Your part holds a small roller above an instrument's deck; a hook runs under it to hold the lid down.

Datum is the deck's top face and the axis of its hole. The deck is 4 mm aluminium; the hole is 9.8 mm round with two flats 6.15 mm apart, facing inboard and outboard. An M4 x 12 cap screw with a 1 mm washer comes up from below. The roller is a bought cam follower with an M4 stud 8 mm long. Its collar must seat 3.75 mm inboard of the axis, 26 mm up, with the stud pointing outboard.

The hook pulls the roller up with at most 140 N, 6.9 mm inboard of the axis, and pushes it rearward with 135 N if the handle is forced. The hook's face can come within 4.85 mm of the axis. Expect spills and ethanol. Quantity: 3,000 a year.

The hook passes 4.85 mm from the axis, so a round post can be 9.7 mm at most. I take 9.5 mm, turned from 303 stainless bar, which machines well and stands ethanol.

The rearward push of 135 N at 26 mm makes 3,500 N mm of bending. In the round with its M4 bore that is about 43 MPa, so strength doesn't set the size.

The roller must face inboard, so the post may not turn. Two flats milled 6 mm apart on the foot key it in the deck. This tenon is 3.5 mm long in a 4 mm deck, so the screw clamps the shoulder on the deck. The M4 thread is 12 mm deep and takes 10.5 mm of screw.

At the top a flat is milled 3.75 mm from the axis as a square seat for the follower's collar. The cross thread behind it has 8.5 mm of metal, enough for the whole stud.

CAD program (build123d, mm):

```python
"""Catch post."""

from math import radians, tan
from build123d import *

POST_D = 9.5
TENON = (6, 3.5)
POST_TAP = 12
DECK_Z = 196
DECK_T = 4
DECK_TOP = DECK_Z + DECK_T
CATCH_Z = 226
CATCH_SEAT = 3.75
CUT = Mode.SUBTRACT
UP = (Align.CENTER, Align.CENTER, Align.MIN)


def slope(angle):
    return tan(radians(angle))


def span(size, middle=0):
    return middle - size / 2, middle + size / 2


def drafted(sketch, plane, high, angle):
    """A sketch drawn up from its plane; it narrows by the draft angle."""
    with BuildPart() as prism:
        extrude(sketch, high)
        if angle:
            draft(prism.faces().filter_by(Axis.Z, reverse=True), Plane.XY, angle)
    return plane * prism.part


def box(x, y, z, r=0, draft=0, mode=Mode.ADD):
    """A block over the spans x and y, from z[0] to z[1]; it narrows that way by its draft."""
    with BuildSketch() as plan:
        size = abs(x[1] - x[0]), abs(y[1] - y[0])
        RectangleRounded(*size, r) if r else Rectangle(*size)
    add(drafted(plan.sketch, Plane((sum(x) / 2, sum(y) / 2, z[0]), (1, 0, 0), (0, 0, z[1] - z[0])), abs(z[1] - z[0]), draft), mode=mode)


def pins(places, z, d, draft=0, mode=Mode.ADD):
    """Round bosses or holes from z[0] to z[1]; they narrow that way by their draft."""
    h = abs(z[1] - z[0])
    with Locations([Location((*at, z[0]), (180 * (z[1] < z[0]), 0, 0)) for at in places]):
        Cone(d / 2, d / 2 - h * slope(draft), h, align=UP, mode=mode) if draft else Cylinder(d / 2, h, align=UP, mode=mode)


def cross(places, x, d, mode=CUT):
    """Holes or pins along x, at places (y, z)."""
    with Locations([(sum(x) / 2, *at) for at in places]):
        Cylinder(d / 2, abs(x[1] - x[0]), rotation=(0, 90, 0), mode=mode)


def keyed_post(top):
    """A round post on the deck, with two flats on its tenon and an M4 thread in it."""
    across, low = TENON[0], -TENON[1]
    pins([(0, 0)], (low, top - DECK_TOP), POST_D)
    chamfer(edges().filter_by(GeomType.CIRCLE), 0.3)
    for s in (-1, 1):
        box((s * across / 2, s * POST_D), span(2 * POST_D), (low, 0), mode=CUT)
    pins([(0, 0)], (low, low + POST_TAP), 4, mode=CUT)
    pins([(0, 0)], (low, low + POST_TAP + 3), 3.3, mode=CUT)


with BuildPart() as post:
    keyed_post(CATCH_Z + POST_D / 2)
    box((-POST_D, -CATCH_SEAT), span(POST_D), span(POST_D, CATCH_Z - DECK_TOP), mode=CUT)
    cross([(0, CATCH_Z - DECK_TOP)], span(POST_D), 4)

result = post.part
```
